Design the hub for a 68 mm toy car wheel. Measure z from the tyre's middle plane, positive away from the car.

The plastic shaft has flats. At z = −15.05 it is 5.4 mm round and 3.7 mm over the flats, and it tapers 0.6° a side to its end at z = −6.25. A moulding stub, 1.2 mm wide and under 0.5 mm high, may stand on that end, 1.7 mm off centre along the flats. A 1.7 × 9.5 mm tapping screw with a 3.2 mm head goes into the shaft's end, where the pilot is 8.5 mm deep. The car's side plate is at z = −14.25 and must not be touched.

The rubber tyre has a seat 13.4 mm wide and 29.4 mm in radius when slack. Its lips reach in to radius 26.5 mm.

Each wheel carries at most 3.4 N, half the weight of the 700 g car, and 0.08 N m at stall. Pupils will pull wheels off and refit them. Make 40,000 a year.

ABS is tough and is moulded in its final colour.

The rim is 13.4 mm wide and 30.2 mm in radius. The tyre stretches about 2.5% over it, and its lips close over both edges, so no glue is needed.

The bore follows the shaft's taper and is 0.06 mm tight. Less the lead-ins it grips over 6.5 mm, so at stall the flats see 6 × 80 / (3.9² × 6.5) = 4.9 MPa. The boss round the bore starts 0.8 mm from the side plate.

A 2 mm floor stops the hub on the shaft's end and takes the screw, which enters the shaft by 7.5 mm. A slot 0.5 mm deep in that seat clears the stub, so the hub still seats squarely. The screw's head sits at the bottom of a well open to the outside.

Five 6 mm spokes, 2 mm thick, join boss and rim. A rib 1.2 mm thick and 4 mm deep stiffens each on the inside. The rim drafts both ways from the spokes' inner face, where the tool parts.

CAD program (CadQuery, mm):

```python
"""Wheel hub. z points away from the car. The bore is a push fit on a TT shaft, 5.4 mm with flats 3.7 mm apart, and follows its draft."""

from math import radians, sqrt, tan
import cadquery as cq

SHEET = 2
INNER = 50
LEAD_IN = 0.3
TRACK = 132.5
TYRE_WIDE = 18
TYRE_LIP = 2.3
RIM_R = 30.2
RIM_WALL = 1.8
SPOKES, SPOKE, WEB, WEB_Z, SPOKE_RIB = 5, 6, 2, 2.5, (1.2, 4)
HUB_D, HUB_GAP, HUB_FLOOR, HUB_GRIP = 8.4, 0.8, 2, 0.06
WHEEL_CLEAR = 1.9
GATE_RELIEF = (4.8, 1.4, 0.5)  # in the hub's seat, for the gate's stub on the shaft's end
BOX_THICK = 9.5
SHAFT_D = 5.4
SHAFT_FLATS = 3.7
FLATS_FROM = 10.7
SHAFT_END = 19.5


def flatted(z, d, flats):
    r, y = d / 2, flats / 2
    x = sqrt(r**2 - y**2)
    return (
        cq.Workplane("XY", origin=(0, 0, z))
        .moveTo(-x, -y)
        .lineTo(x, -y)
        .threePointArc((r, 0), (x, y))
        .lineTo(-x, y)
        .threePointArc((-r, 0), (-x, -y))
        .close()
    )


def lean(high, angle):
    return high * tan(radians(angle))


RIM_HALF = TYRE_WIDE / 2 - TYRE_LIP
HUB_END, HUB_SEAT = INNER + SHEET + HUB_GAP - TRACK / 2, INNER - BOX_THICK + SHAFT_END - TRACK / 2

slope, top, boss, inner = lean(RIM_HALF, 1), WEB_Z + WEB, HUB_D / 2, RIM_R - RIM_WALL
tight = HUB_GRIP + 2 * lean(SHAFT_END - FLATS_FROM - (HUB_SEAT - HUB_END), 0.6)
section = [(0, HUB_END), (boss - 0.2, HUB_END), (boss, WEB_Z), (inner, WEB_Z), (inner + slope, -RIM_HALF), (RIM_R - slope, -RIM_HALF), (RIM_R, WEB_Z),
           (RIM_R - slope, RIM_HALF), (inner + slope, RIM_HALF), (inner, top), (boss + 1, top), (boss + 0.2, RIM_HALF),
           (2.6, RIM_HALF), (2.4, HUB_SEAT + HUB_FLOOR), (0, HUB_SEAT + HUB_FLOOR)]

windows = (
    cq.Sketch()
    .circle(inner - 2.5)
    .circle(boss + 4, mode="s")
    .parray(RIM_R / 2, 0, 360, SPOKES)
    .rect(RIM_R, SPOKE, mode="s")
    .reset()
    .vertices()
    .fillet(1.5)
)
ribs = (
    cq.Workplane("XY", origin=(0, 0, WEB_Z))
    .polarArray((boss + inner) / 2, 0, 360, SPOKES)
    .rect(inner - boss + 1.2, SPOKE_RIB[0])
    .extrude(-SPOKE_RIB[1], taper=1)
)
seat = cq.Workplane("XY", origin=(0, 0, HUB_SEAT))

result = (
    cq.Workplane("XZ")
    .polyline(section)
    .close()
    .revolve(360, (0, 0), (0, 1))
    .cut(cq.Workplane("XY", origin=(0, 0, WEB_Z)).placeSketch(windows).extrude(WEB))
    .union(ribs)
    .cut(flatted(HUB_END, SHAFT_D - tight, SHAFT_FLATS - tight).extrude(HUB_SEAT - HUB_END, taper=0.6))
    .cut(flatted(HUB_END, SHAFT_D + 2 * LEAD_IN, SHAFT_FLATS + 2 * LEAD_IN).extrude(LEAD_IN + 0.15, taper=45))
    .cut(seat.rect(*GATE_RELIEF[:2]).extrude(GATE_RELIEF[2]))
    .cut(seat.circle(WHEEL_CLEAR / 2).extrude(HUB_FLOOR))
)
```
